Needed: the top of an outrunner motor, which ties its magnet ring to shaft and propeller and helps to cool the windings. 800 a year. Peak 16 N m at 3600 rpm, in rain and dust.

Heights count from the face of the upper bearing's inner ring, 20.4 mm across, on which it rests.

- Fixed parts, housing and coils, reach up to 2. The housing has a 28 mm hole round the ring.
- The 15 mm shaft is pressed in, and its head bears at 13, the propeller's seat.
- Four M4 propeller screws at x = ±16, y = ±7 reach 9.6 below that seat.
- The magnet ring, bore 118 and outside 122, ends at 6 and is bonded on.
- A thin cover disc of 120 mm with a 44.4 mm hole goes on top, by two M4 at y = ±45. It must stay below the propeller's seat.

Air has to get in and be thrown out, so the bell is a spoked wheel whose spokes work as a fan. It is turned from 6061-T6, and the openings are then milled.

In the middle a 20 mm boss stands on the bearing ring; everything else starts at 3, which leaves 1 mm over the coils. The 44 mm hub rises to 13. That gives the propeller screws 10 mm of metal for their 9.6 mm.

Six ribs, 8 wide and 8 high, run from the hub to the rim. At 16 N m each bears 50 N at radius 53: 1.5 N m at its root, or about 17 MPa. Windows between them let air up from the coils. Above 7.5 the channels are open to the outside, and the cover on the ribs at 11 closes them, so the air leaves at the rim.

A 117.96 mm spigot centres the magnet ring, and a 122 mm flange stops it.

CAD program (CadQuery, mm):

```python
"""Rotor bell."""

import math
import cadquery as cq


def corners(x, y):
    return [(x, y), (-x, y), (-x, -y), (x, -y)]


def stepped(*stations, chamfer, inside=False):
    """A turned outline (radius, height) from height, diameter, height, ... height; outer corners get a lead-in."""
    heights, radii, way = stations[::2], [d / 2 for d in stations[1::2]], -1 if inside else 1
    points = []
    for k, r in enumerate(radii):
        low, high = heights[k], heights[k + 1]
        steps = [way * (r - radii[j]) if 0 <= j < len(radii) else math.inf for j in (k - 1, k + 1)]
        first, last = (step > 1.5 * chamfer and high - low > 3 * chamfer for step in steps)
        points += [(r - way * chamfer, low), (r, low + chamfer)] if first else [(r, low)]
        points += [(r, high - chamfer), (r - way * chamfer, high)] if last else [(r, high)]
    return points


MOTOR_D = 122
BEARING_BORE = 15
POCKET_R = 5.5
BELL_WEB, BELL_SHOULDER, BELL_CHANNEL, BELL_RIB, BELL_TOP, BELL_HUB_D, YOKE_BORE = 3, 6, 7.5, 11, 13, 44, 118
BELL_RIBS, BELL_RIB_W, BELL_WINDOW = 6, 8, (24, 53)
BELL_OUT = stepped(0, 20, BELL_WEB, YOKE_BORE - 0.04, BELL_SHOULDER, MOTOR_D, BELL_CHANNEL, MOTOR_D - 2, BELL_RIB, BELL_HUB_D, BELL_TOP, chamfer=0.3)
BELL_IN = stepped(0, BEARING_BORE, BELL_TOP, inside=True, chamfer=0.3)
LID_SCREWS = [(0, 45), (0, -45)]
PROP_SCREWS = corners(16, 7)


def sectors(inner, outer, count, rib, first, height):
    """The openings between radial ribs."""
    ribs = (
        cq.Workplane("XY")
        .polarArray((outer + 1) / 2, 0, 360, count)
        .box(outer + 1, rib, height, centered=(True, True, False))
    )
    return (
        cq.Workplane("XY")
        .circle(outer)
        .circle(inner)
        .extrude(height)
        .cut(ribs)
        .edges("|Z")
        .fillet(POCKET_R)
        .rotate((0, 0, 0), (0, 0, 1), first)
    )


bell_windows = sectors(*BELL_WINDOW, BELL_RIBS, BELL_RIB_W, 90, BELL_CHANNEL)
bell_channels = sectors(BELL_WINDOW[0], MOTOR_D / 2 + 15, BELL_RIBS, BELL_RIB_W, 90, BELL_TOP)

bell = (
    cq.Workplane("XZ")
    .polyline(BELL_OUT + BELL_IN[::-1])
    .close()
    .revolve(360, (0, 0, 0), (0, 1, 0))
    .cut(bell_channels.translate((0, 0, BELL_CHANNEL)))
    .cut(bell_windows)
    .faces(">Z")
    .workplane(origin=(0, 0, 0))
    .pushPoints(PROP_SCREWS + LID_SCREWS)
    .hole(4)  # M4
)

result = bell
```
